- Job: outer plate of a pocket knife's frame, one on each side of the stack of tools. Both are the same.
- Datum: middle of the handle, x toward the tail, y toward the back.
- Four pins, 2.42 mm in diameter, pass through at (-37, -1.6), (-7, 5.2), (1, 7.2) and (39, -3). Their heads, 3.6 mm across, bear on the outer face.
- A thin cover wraps the plate's edge and adds 0.56 mm all round. Outside the cover, the handle may measure 91 × 21 mm, centred on the datum.
- A folded corkscrew crosses the plate's plane above y = 5.1 from x = 15 to the tail. Its stem starts at x = 7, above y = 8.6.
- Load: a cork's pull puts 200 N on this plate at the pin at (1, 7.2), toward +y.
- Damp, salt and fruit juice.
- 600,000 a year.

The pull on the back pin settles this plate. The pin sits close to the edge because its tools fold along the back, so little metal can stand over it. With the edge at y = 9.3 there is 9.3 - 7.2 - 1.25 = 0.85 mm above the hole. In 0.61 mm sheet that gives 200 / (2 × 0.85 × 0.61) = 193 MPa in shear, which hard-rolled 301 stainless carries easily. The same steel stands up to salt and juice.

The plate is 89 × 18.6 mm, so that it stays inside the handle with its cover on. From x = 7 to the tail the back edge drops to y = 4, which leaves the corkscrew its place beside the plate with room for the cover between them.

It is blanked, with all four 2.5 mm holes pierced in the same die so that they line up through the stack. The 0.85 mm web is wider than the sheet is thick, so it survives piercing. The outline is symmetrical through its thickness, so one blank serves both sides.

The model, in FreeCAD:

```python
"""Liner."""

import math

import FreeCAD as App
import Part
from FreeCAD import Vector

LINER_T = 0.61
HEAD, ANCHOR, BACK, TAIL = (-37, -1.6), (-7, 5.2), (1, 7.2), (39, -3)
PINS = [HEAD, ANCHOR, BACK, TAIL]
PIN_HOLE = 2.5
HEAD_END = [(-44.5, 8.2, 8), (-44.5, -8.2, 8)]
BACK_EDGE = [(44.5, 4, 1.8), (7, 4, 2.3), (5.6, 9.3, 1.8), (-5, 9.3, 300)]
LINER = [*HEAD_END, (-5, -9.3, 300), (44.5, -9.3, 10.5), *BACK_EDGE]


def outline(corners):
    points = [Vector(x, y, 0) for x, y, _ in corners]
    arcs = []
    for i, (x, y, radius) in enumerate(corners):
        corner = points[i]
        back = (points[i - 1] - corner).normalize()
        ahead = (points[(i + 1) % len(points)] - corner).normalize()
        half = back.getAngle(ahead) / 2
        reach = radius / math.tan(half)
        inward = (back + ahead).normalize()
        middle = corner + inward * (radius / math.sin(half) - radius)
        arcs.append((corner + back * reach, middle, corner + ahead * reach))

    edges = []
    for i, (start, middle, end) in enumerate(arcs):
        edges.append(Part.LineSegment(arcs[i - 1][2], start).toShape())
        edges.append(Part.Arc(start, middle, end).toShape())
    return Part.Face(Part.Wire(edges))


result = outline(LINER).extrude(Vector(0, 0, LINER_T))
for x, y in PINS:
    result = result.cut(Part.makeCylinder(PIN_HOLE / 2, LINER_T, Vector(x, y, 0)))

Part.show(result)
```
